This shield closes a servo motor's rear and houses its encoder; 3,000 a year, dust-tight and jet-proof (IP65). z = 0 is the housing joint, the chamber lies toward -z.

- Housing: 92 H7 register, 6.5 deep, 89 x 1.5 O-ring. Four M5 screws at radius 51, 45°, sealing washers at z = -6, wet holes.
- Bearing 6203 (40 x 12), z = -2.5 to 9.5, must slide but not creep. Wave spring under it, 4.5 high, 100 N. Radial load 240 N.
- Winding and board lie above z = 1.4, radius 26.8 to 42.6. Their two sockets pass through at radius 33.5, down to z = -6.6: 8 x 20.4 at -120°, 5.4 x 8.2 at -90°.
- Two connectors on a face at x = 53.8, y = ±16.5, z = -18: 25 square, M3 on a 19.8 square, 15 mm lead hole.
- Encoder, 48 across: two M3 on a 64 circle at 60° and 120°, z = -15.
- Lid's seat at z = -53: M3 at (±31, ±49.5).
- One M4 for earth.

Stay within 125 square.

One casting can hold bearing, chamber and connectors, so there is no joint between bearing seat and chamber to seal. It is gravity die cast in A356 and machined at the fits, with 4 mm walls and 1° of draft outside.

The connector wall is about 9 thick. Its M3 holes are drilled 7 deep and stay blind, so water cannot pass the flanges through them. Toward the lid the wall thins to 4 again.

The bearing slides in a 40.02 bore, with the spring on a floor at z = -7. A groove in the bore takes a lightly squeezed O-ring, which stops creep but lets the ring move.

The bearing wall is 4 thick, and 2 mm pads bring the tie screws' seats to z = -6. The seats are spot-faced, since the washers must seal there. An arc-shaped window, 13 wide, passes both sockets. Drafted bosses hang from the wall for the encoder and earth screws, and four more in the chamber's sides take the lid.

The part in build123d (millimetres):

```python
"""Rear shield."""

import functools
import math
from build123d import *

LID_T = 3
SPACER_T = 1
Z_RIM = LID_T + SPACER_T
Z_REAR = 57
STOCK, HUB_CAP = 1, 8  # machining stock on the casting, and the cap that closes the hub under its riser
LEAD_IN, CAST_R = 0.5, 1.5
REGISTER_D, REGISTER_PLAY, REGISTER_H, REGISTER_BORE = 92, 0.02, 6, 86.6  # H7/h6
GLAND_W, GLAND_DEPTH, GLAND_FROM = 2, 1.15, 2  # its groove
TIE_R = 51
TIE_HOLE = 5.5
WALL_DRAFT = 1.5
POCKET_DRAFT = 3
CORE_DRAFT = 2
BODY_W = 110
REAR_L = Z_REAR - Z_RIM
REAR_W, REAR_LOBE, REAR_CHEEK, REAR_CORNER, REAR_DRAFT = 111.6, 75.6, 5, 1.5, 1
REAR_WALL, BEARING_WALL = 4, 4
REAR_BEARING = (17, 40, 12, 24.4)  # 6203: bore, outside, width, inner ring
REAR_HUB_D, REAR_HUB_H, REAR_HUB_DROP, REAR_HUB_HOLE = 48, 8.5, 10.5, 24
REAR_SEAT, REAR_SEAT_D = 7, REAR_BEARING[1] + 0.02  # floor under the wave spring, and the bore that the bearing floats in
CREEP_GROOVE, CREEP_DEPTH = 2, 1.25  # a lightly squeezed O-ring here keeps the floating outer ring from turning
TIE_PAD_D = 10
TIE_PAD_H = 2
SPOT_FACE_D = 11
WINDOW_W, WINDOW_FROM, WINDOW_TO = 13, -136, -87  # an arc in the bearing wall, for the stator's two sockets
ENCODER_PCD, ENCODER_ANGLE, ENCODER_BOSS_D, ENCODER_BOSS_DROP, ENCODER_TAP = 64, 60, 7, 15, 7
EARTH_R, EARTH_ANGLE, EARTH_BOSS_D, EARTH_BOSS_DROP, EARTH_TAP = 39, -66, 8.5, 11.5, 8
LID_SCREW_X, LID_SCREW_Y, LID_BOSS_D, LID_TAP = 31, 49.5, 10, 7
PAD_X, PAD_FROM = 53.8, 25
PAD_T, CONNECTOR_TAP = 9.5, 6  # thick enough for blind holes, so that no water passes the connectors' O-rings
Z_CONNECTOR, CONNECTOR_Y = 39, 16.5
CONNECTOR_HOLES = 19.8
LEAD_WAY = 15
SOCKET_R = 33.5
LOW = (Align.CENTER, Align.CENTER, Align.MIN)
HIGH = (Align.CENTER, Align.CENTER, Align.MAX)


def tan(degrees):
    return math.tan(math.radians(degrees))


def polar(r, degrees):
    return r * math.cos(math.radians(degrees)), r * math.sin(math.radians(degrees))


TIE_PLACES = [polar(TIE_R, a) for a in range(45, 360, 90)]
LID_PLACES = [(i * LID_SCREW_X, j * LID_SCREW_Y) for i, j in ((1, 1), (-1, 1), (-1, -1), (1, -1))]
ENCODER_PLACES = [polar(ENCODER_PCD / 2, a) for a in (ENCODER_ANGLE, 180 - ENCODER_ANGLE)]
EARTH_PLACE = polar(EARTH_R, EARTH_ANGLE)
SPOT_FACES = [(TIE_PLACES, BEARING_WALL + TIE_PAD_H), (ENCODER_PLACES, ENCODER_BOSS_DROP), ([EARTH_PLACE], EARTH_BOSS_DROP)]
CONNECTOR_SCREWS = [(side * CONNECTOR_Y + i * CONNECTOR_HOLES / 2, Z_CONNECTOR + j * CONNECTOR_HOLES / 2) for side in (-1, 1) for i, j in ((-1, -1), (-1, 1), (1, 1), (1, -1))]


def section(*corners):
    """A half section through the axis, from (radius, z) corners; a third number rounds that corner."""
    with BuildSketch() as s:
        Polygon(*(corner[:2] for corner in corners), align=None)
        for r, z, *radius in corners:
            if radius:
                fillet(s.vertices().sort_by_distance((r, z, 0))[0], *radius)
    return Plane.XZ * s.sketch


def lobed_corners(width, lobe, cheek):
    """Corners of a square whose own corners are cut back: two cheeks with a chamfer between them."""
    w, a = width / 2, lobe / 2
    quarter = [(w, a), (w - cheek, a), (a, w - cheek), (a, w)]
    return [p for c, s in ((1, 0), (0, 1), (-1, 0), (0, -1)) for p in ((c * x - s * y, s * x + c * y) for x, y in quarter)]


def lobed(width, lobe, cheek, radius):
    with BuildSketch() as s:
        Polygon(*lobed_corners(width, lobe, cheek), align=None)
        fillet(s.vertices(), radius)
    return s.sketch


def register_stock(way):
    """Half section of a shield's register as cast, filled to the axis; way is +1 if it stands above the joint face."""
    r, h = REGISTER_D / 2 + STOCK, REGISTER_H + STOCK
    return section((0, 0), (r + 3, 0), (r + 3, way * STOCK), (r + REGISTER_H * tan(WALL_DRAFT), way * STOCK, CAST_R), (r, way * h), (0, way * h))


def register_cut(way):
    """Half section of what the lathe takes off a shield's joint side: face, register, O-ring groove and lead-in."""
    r, g, far = (REGISTER_D - REGISTER_PLAY) / 2, REGISTER_D / 2 - GLAND_DEPTH, BODY_W
    corners = [(far, 0), (r, 0), (r, GLAND_FROM), (g, GLAND_FROM), (g, GLAND_FROM + GLAND_W), (r, GLAND_FROM + GLAND_W), (r, REGISTER_H - LEAD_IN),
               (r - LEAD_IN, REGISTER_H), (REGISTER_BORE / 2 - 2, REGISTER_H), (REGISTER_BORE / 2 - 2, REGISTER_H + 2), (far, REGISTER_H + 2)]
    return section(*((x, way * z) for x, z in corners))


def rear_outline():
    return lobed(REAR_W, REAR_LOBE, REAR_CHEEK, REAR_CORNER)


def chamber_outline(pad=None):
    """The encoder chamber at the rim, with the bosses of the lid screws; pad is the x of a thicker connector wall."""
    inside = REAR_W - 2 * REAR_WALL
    across = (REAR_W / 2 - REAR_CHEEK + REAR_LOBE / 2) * math.sqrt(2) - 2 * REAR_WALL
    with BuildSketch() as s:
        Rectangle(inside, inside)
        Rectangle(across, across, rotation=45, mode=Mode.INTERSECT)
        with Locations(*LID_PLACES):
            Circle(LID_BOSS_D / 2, mode=Mode.SUBTRACT)
        if pad:
            with Locations((pad, 0)):
                Rectangle(REAR_W, REAR_W, align=(Align.MIN, Align.CENTER), mode=Mode.SUBTRACT)
        fillet(s.vertices(), 3)
    return s.sketch


def boss(d, drop):
    """A drafted boss that hangs from the bearing wall, blended into it."""
    root = d / 2 + (drop - BEARING_WALL) * tan(POCKET_DRAFT)
    with BuildPart() as p:
        revolve(section((0, -drop), (d / 2, -drop), (root, -BEARING_WALL, CAST_R), (root + 2, -BEARING_WALL), (root + 2, 1 - BEARING_WALL), (0, 1 - BEARING_WALL)), Axis.Z)
    return p.part


@functools.cache
def rear_casting():
    """The rear shield as it leaves the die."""
    low, hub = -REAR_L - STOCK, REAR_HUB_D / 2
    with BuildPart() as chamber:
        with BuildSketch(Plane.XY.offset(low)):
            add(chamber_outline(PAD_X - PAD_T + (-low - BEARING_WALL) * tan(WALL_DRAFT)))
        extrude(amount=-low - BEARING_WALL, taper=WALL_DRAFT)
        fillet(chamber.edges().group_by(Axis.Z)[-1], CAST_R)
    # below the connectors their wall is as thin as the others
    with BuildPart() as mouth:
        with BuildSketch(Plane.XY.offset(low)):
            add(chamber_outline())
        extrude(amount=PAD_FROM - Z_REAR - low, taper=WALL_DRAFT)
        fillet(mouth.edges().group_by(Axis.Z)[-1], CAST_R)
    with BuildPart() as p:
        with BuildSketch(Plane.XY.offset(low)):
            add(rear_outline())
        extrude(amount=STOCK - low, taper=REAR_DRAFT)
        add(chamber.part, mode=Mode.SUBTRACT)
        add(mouth.part, mode=Mode.SUBTRACT)
        # bosses under the bearing wall
        with Locations(*((x, y, -BEARING_WALL - TIE_PAD_H - STOCK) for x, y in TIE_PLACES)):
            Cone(TIE_PAD_D / 2, TIE_PAD_D / 2 + 1, TIE_PAD_H + STOCK + 1, align=LOW)
        for places, d, drop in ((ENCODER_PLACES, ENCODER_BOSS_D, ENCODER_BOSS_DROP + STOCK), ([EARTH_PLACE], EARTH_BOSS_D, EARTH_BOSS_DROP + STOCK), ([(0, 0)], REAR_HUB_D - 2, REAR_HUB_DROP)):
            with Locations(*places):
                add(boss(d, drop))
        # register, and the bearing hub; it is cored from the chamber, up to a cap that carries the riser and is bored away
        high = REAR_HUB_H + STOCK
        cap = high - HUB_CAP
        revolve(register_stock(1), Axis.Z)
        revolve(section((0, 0), (hub + 1, 0), (hub + 1, high), (0, high)), Axis.Z)
        revolve(section((hub, 0, CAST_R), (REGISTER_BORE / 2 - REGISTER_H * tan(CORE_DRAFT), 0, CAST_R), (REGISTER_BORE / 2 + 0.1, high), (hub - 0.3, high)), Axis.Z, mode=Mode.SUBTRACT)
        revolve(section((0, -REAR_HUB_DROP), (REAR_HUB_HOLE / 2, -REAR_HUB_DROP), (REAR_HUB_HOLE / 2 - (cap + REAR_HUB_DROP) * tan(POCKET_DRAFT), cap, 4), (0, cap)), Axis.Z, mode=Mode.SUBTRACT)
    return p.part


seat = REAR_SEAT_D / 2
with BuildPart() as p:
    add(rear_casting())
    revolve(register_cut(1), Axis.Z, mode=Mode.SUBTRACT)
    # bearing seat and rim
    revolve(section((0, -REAR_SEAT), (seat, -REAR_SEAT), (seat, CREEP_GROOVE), (seat + CREEP_DEPTH, CREEP_GROOVE), (seat + CREEP_DEPTH, CREEP_GROOVE + GLAND_W), (seat, CREEP_GROOVE + GLAND_W),
                    (seat, REAR_HUB_H - LEAD_IN), (seat + LEAD_IN, REAR_HUB_H), (REAR_HUB_D / 2 + 2, REAR_HUB_H), (REAR_HUB_D / 2 + 2, REAR_HUB_H + 2), (0, REAR_HUB_H + 2)), Axis.Z, mode=Mode.SUBTRACT)
    split(bisect_by=Plane.XY.offset(-REAR_L))
    # spot faces, tie screws, window and tapped holes
    with Locations(*((x, y, -drop) for places, drop in SPOT_FACES for x, y in places)):
        Cylinder(SPOT_FACE_D / 2, 2 * STOCK, align=HIGH, mode=Mode.SUBTRACT)
    with Locations(*TIE_PLACES):
        Cylinder(TIE_HOLE / 2, BEARING_WALL + TIE_PAD_H, align=HIGH, mode=Mode.SUBTRACT)
    with BuildSketch():
        SlotArc(Edge.make_circle(SOCKET_R, start_angle=WINDOW_FROM, end_angle=WINDOW_TO), WINDOW_W)
    extrude(amount=-BEARING_WALL, dir=(0, 0, 1), mode=Mode.SUBTRACT)
    for places, z, d, pitch, depth in ((LID_PLACES, -REAR_L, 3, 0.5, LID_TAP), (ENCODER_PLACES, -ENCODER_BOSS_DROP, 3, 0.5, ENCODER_TAP), ([EARTH_PLACE], -EARTH_BOSS_DROP, 4, 0.7, EARTH_TAP)):
        with Locations(*((x, y, z) for x, y in places)):
            Cylinder(d / 2, depth, align=LOW, mode=Mode.SUBTRACT)
            Cylinder((d - pitch) / 2, depth + 2 * pitch, align=LOW, mode=Mode.SUBTRACT)
    # connector face
    with Locations((PAD_X, 0, PAD_FROM - Z_REAR)):
        Box(3, REAR_W, Z_REAR, align=(Align.MIN, Align.CENTER, Align.MIN), mode=Mode.SUBTRACT)
    with BuildSketch(Plane.YZ.offset(PAD_X)):
        with Locations(*((y, Z_CONNECTOR - Z_REAR) for y in (-CONNECTOR_Y, CONNECTOR_Y))):
            Circle(LEAD_WAY / 2)
    extrude(amount=-PAD_T - 2, mode=Mode.SUBTRACT)
    with Locations(*(Location((PAD_X, y, z - Z_REAR), (0, 90, 0)) for y, z in CONNECTOR_SCREWS)):
        Cylinder(3 / 2, CONNECTOR_TAP, align=HIGH, mode=Mode.SUBTRACT)
        Cylinder(2.5 / 2, CONNECTOR_TAP + 1, align=HIGH, mode=Mode.SUBTRACT)

result = p.part
```
